Bottom roller for a rubber-track carrier of 2.4 t all-up. It rolls on the inside of the track, in mud and grit, and keeps the track from walking off sideways.

Interfaces, from the roller's middle and the track's inner face:
- Axis 65 above the inner face.
- Guide horns: two rows, 22 high, outer flanks 38 out at the root and 27 at the tip. The flat runway reaches 82 out.
- Two taper bearings 30 x 55 x 17, with widths to ISO 492 class 6X, whose inner rings stop 21 out on the shaft. End play should come to 0.15 to 0.4.
- Two cassette seals 40 x 62 x 12, inner faces 40 out.
- Frame supports 64 out on both sides.

Loads: 11.8 kN on a crest, possibly on one side only, with 8.3 kN sideways while steering.

Quantity: 1,200 a year.

The horns run down the middle, so the wheel straddles them: two flanges of 130 mm diameter and a waist of 80. The waist clears the horn tips by 3 mm, and the flanges start 44 mm out, 6 beyond the horns' roots.

At 1,200 a year a drop forging pays. It brings the waist in its final shape, which then needs no turning. The steel is 42CrMo4, with treads induction hardened to 52 HRC against grit. Each tread is 16 mm wide, including its chamfer.

The bore is turned from both ends and the cup seats are ground. A land of 41.5 mm between the cups, against 42 on the shaft, sets the end play without shims. Of that 0.5 mm, the class 6X widths of the two bearings take 0.15 on average and the press fits about 0.1, which leaves about 0.25. Bearings of normal class could take all of it and run preloaded. The land's bore of 48 mm gives each cup a 3.5 mm shoulder. The 62 mm seal seats run out to the mouth, 4 mm past the seals, which leaves room for a cover over each seal.

The part in build123d (millimetres):

```python
"""Roller wheel. Two flanges run on the rubber on each side of the horns; the waist, left as forged, clears their tips."""

import math
from build123d import *

LEAD_IN = 1
ROLLER_BEARING, ROLLER_SEAL = (30, 55, 17), (40, 62, 12)  # 32006 X, 44 kN static against 23 kN when steering on a crest
BEARING_PRESS = 0.02
LAND_RELIEF = 0.25
LAND_STEP = 3.5
CAGE_ROOM = 2
ROLLER_D, ROLLER_W, ROLLER_TREAD, ROLLER_RIM, ROLLER_DISH = 130, 120, 16, 8, 4
WAIST_D, WAIST_W, WAIST_R = 80, 60, 8  # clears the horns
ROLLER_LAND_U = 21


def half_section(*points):
    """An outline of (radius, height), to revolve about Z."""
    with BuildSketch(Plane.XZ) as section:
        Polygon(*points, align=None)
    return section.sketch


def both_ways(points):
    """An outline of (radius, height), followed by its mirror image below z = 0."""
    return [*points, *((r, -z) for r, z in reversed(points))]


def seal_place(bearing, land):
    """The floor of a wheel's seal seat, from the wheel's middle."""
    return land + bearing[2] + CAGE_ROOM


def bearing_bore(bearing, seal, land, face):
    """Half a wheel's bore, from its face inward: the seal's seat, the cup's seat and the land, each with a lead-in and a shoulder."""
    cup, case, floor, lead, stop = (bearing[1] - BEARING_PRESS) / 2, seal[1] / 2, seal_place(bearing, land), LEAD_IN, land - LAND_RELIEF
    return [(0, face), (case + lead, face), (case, face - lead), (case, floor), (cup + lead, floor), (cup, floor - lead), (cup, stop), (bearing[1] / 2 - LAND_STEP, stop)]


def roller_flank(radius):
    """Where a flange's inner flank reaches this radius, from the roller's middle."""
    return WAIST_W / 2 + (radius - WAIST_D / 2) * (ROLLER_W - WAIST_W - 2 * ROLLER_TREAD) / (ROLLER_D - WAIST_D)


rim, face = ROLLER_D / 2, ROLLER_W / 2
dish = rim - ROLLER_RIM
outline = [(0, face - ROLLER_DISH), (dish - ROLLER_DISH, face - ROLLER_DISH), (dish, face), (rim - 2 * LEAD_IN, face), (rim, face - 2 * LEAD_IN), (rim, roller_flank(rim)), (WAIST_D / 2, WAIST_W / 2)]
with BuildPart() as wheel:
    revolve(half_section(*both_ways(outline)), Axis.Z)
    fillet([e for e in wheel.edges().filter_by(GeomType.CIRCLE) if math.isclose(e.radius, WAIST_D / 2)], WAIST_R)
    revolve(half_section(*both_ways(bearing_bore(ROLLER_BEARING, ROLLER_SEAL, ROLLER_LAND_U, face - ROLLER_DISH))), Axis.Z, mode=Mode.SUBTRACT)

result = wheel.part
```
